Close the front of a junction box that is cast into a robot's elbow. Sizes are in mm from the centre of the front opening.

- The opening is 140 wide and 64 high, and open at both sides. Two side plates, 2 thick, close those later.
- Each side plate is held to this cover by two M3 screws, 9 behind the front plane, at ±25 in height. Two more hold it to the casting, so the plates also hold the cover.
- A hand hatch, 76 wide, continues the opening upward to +60. It must be covered too.
- Above and below the opening, the casting's front plane runs from -55 to +69. Posts stand on it there and leave 90 between them.
- The cover carries an 80 g air valve on its inner face, on two M3 studs that are welded on afterwards.
- It comes off for service. The plugs inside have their own seals.
- 400 a year.

The side plates need something to screw to, so the cover is a shallow channel: a front 140 mm wide with two flanges bent back 16 mm. It is cut from 2 mm DC01 sheet, which bends cleanly to a 1.5 mm inner radius. Between the flanges the front is flat, so the valve has a plain seat.

The flanged part is 62 mm high and slips into the 64 mm opening with 1 mm above and below. From it a wing rises to +69 to cover the hatch. At 88 mm wide it overlaps the hatch by 6 mm each side and passes the posts with 1 mm each. A like wing runs down to -55.

Each flange has two 4.2 mm holes for M3 clinch nuts, since nobody can hold a loose nut in the closed box. They lie only 5.4 mm from the bend, so they are drilled after bending and stay round.

The model, in OpenSCAD:

```openscad
// Box cover. The centre of the front opening lies at (-117, 0, 23); the box lies behind it, toward +x, and z is up.

$fn = 96;
eps = 0.01;

CLINCH_D = 4.2;

BOX_FRONT = -117;
BOX_SIDE = 70;
BOX_ROOM_Z = [-9, 55];
BOX_Z = [-32, 92];
POST = [30, 22];
POST_Y = 60;
BOX_SHEET = 2;
SIDE_FRONT_SPOTS = [[-108, -2], [-108, 48]];  // (x, z)
COVER_TAB = 16;
COVER_BEND = 1.5;

out = BOX_FRONT - BOX_SHEET;
low = BOX_ROOM_Z[0];
high = BOX_ROOM_Z[1];
radius = COVER_BEND + BOX_SHEET;

// An oblong with round corners whose front lies at x
module oblong(x, side, r) {
    offset(r = r) offset(delta = -r)
        translate([x, -side]) square([4 * COVER_TAB, 2 * side]);
}

// The front and its two tabs, bent toward +x
module channel() {
    translate([0, 0, low + 1])
        linear_extrude(high - low - 2)
            intersection() {
                difference() {
                    oblong(out, BOX_SIDE, radius);
                    oblong(BOX_FRONT, BOX_SIDE - BOX_SHEET, COVER_BEND);
                }
                translate([out - 1, -BOX_SIDE - 1])
                    square([COVER_TAB + 1, 2 * BOX_SIDE + 2]);
            }
}

// The upper and the lower wing on the front of the box cover, in one sheet
module box_cover_face() {
    y = POST_Y - POST[0] / 2 - 1;
    translate([out, -y, BOX_Z[0]])
        cube([BOX_SHEET, 2 * y, BOX_Z[1] - BOX_Z[0]]);
}

// Clinch holes through both tabs
module clinch_holes() {
    for (spot = SIDE_FRONT_SPOTS)
        translate([spot[0], 0, spot[1]])
            rotate([90, 0, 0])
                cylinder(d = CLINCH_D, h = 2 * (BOX_SIDE + eps), center = true);
}

difference() {
    union() {
        channel();
        box_cover_face();
    }
    clinch_holes();
}
```
